On each column of a hand screw press, this part holds down a spring and stops the press head's rise; 4,000 are needed a year for indoor workshops. Heights count from the column's top shoulder, 23 mm across, above which stands an M20 thread 30 mm long: the top end of the spring, 33 mm inside and 44 outside, must be held at 50 mm and kept central, and the head, bored 24 mm round the column with a 46 mm pocket above, must stop dead when its pocket floor reaches 0. Spring and head together push up with 5 kN in use, 1 kN of it from the spring, or with 17.5 kN if the press is forced, and there is room up to 110 mm high and 40 mm from the column's axis.

One turned piece can do three jobs: seat the spring, centre it and stop the head. A 32 mm sleeve runs 50 mm down inside the spring, with 0.5 mm clear a side, and ends on the column's shoulder. Its end face is 30 mm across inside the chamfer, so it overlaps the head's 24 mm bore by a ring of 254 mm². Even with the whole 17.5 kN on it, that ring bears 69 MPa.

The spring pushes on the underside of a 48 mm head, which covers its full 44 mm. The head is 28 mm high with a 2 mm rounded top edge.

The M20 thread is 35 mm deep for the column's 30, so the sleeve seats before the thread bottoms. The drill goes to 43 mm to give the tap room. All of it is turning and tapping from bar, so free-cutting steel suits it. Blackening gives some protection indoors.

The part in FreeCAD (millimetres):

```python
"""Spring cap. Screwed home on the column at z = 0; its sleeve centres the spring and stops the head."""

from math import radians, tan
import FreeCAD as App
import Part
from FreeCAD import Vector

EDGE = 0.5
TAP_DRILL = {4: 3.3, 6: 5, 8: 6.8, 10: 8.5, 12: 10.8, 20: 17.5}
CAP_THREAD = 20
HEAD_Z = 457
POCKET_FLOOR = 14
CAP_D, CAP_Z, CAP_H, CAP_ROUND = 48, HEAD_Z + 80, 28, 2
LIFT, STOP_D, CAP_TAP = 16, 32, (35, 43)  # the head meets the caps' sleeves before the coils close
SPRING_Z = HEAD_Z + POCKET_FLOOR
STOP_Z = SPRING_Z + LIFT


def turned(points):
    """A solid of revolution about z from (radius, z) corners."""
    section = Part.makePolygon([Vector(x, 0, z) for x, z in points + points[:1]])
    return Part.Face(section).revolve(Vector(0, 0, 0), Vector(0, 0, 1), 360)


def point(d):
    """The length of a 118 degree drill's point."""
    return d / 2 * tan(radians(31))


def tapped(d, thread, depth):
    """The room of a blind tapped hole, from z = 0 upward."""
    core = TAP_DRILL[d]
    return turned([(0, 0), (d / 2, 0), (d / 2, thread), (core / 2, thread), (core / 2, depth), (0, depth + point(core))])


r, sleeve, under = CAP_D / 2, STOP_D / 2, CAP_Z - STOP_Z
cap = turned([(0, 0), (sleeve - 1, 0), (sleeve, 1), (sleeve, under), (r - EDGE, under), (r, under + EDGE), (r, under + CAP_H), (0, under + CAP_H)])
top_rim = [e for e in cap.Edges if isinstance(e.Curve, Part.Circle) and abs(e.CenterOfMass.z - under - CAP_H) < 0.01]
cap = cap.makeFillet(CAP_ROUND, top_rim)
cap = cap.cut(tapped(CAP_THREAD, *CAP_TAP))

result = cap
Part.show(result)
```
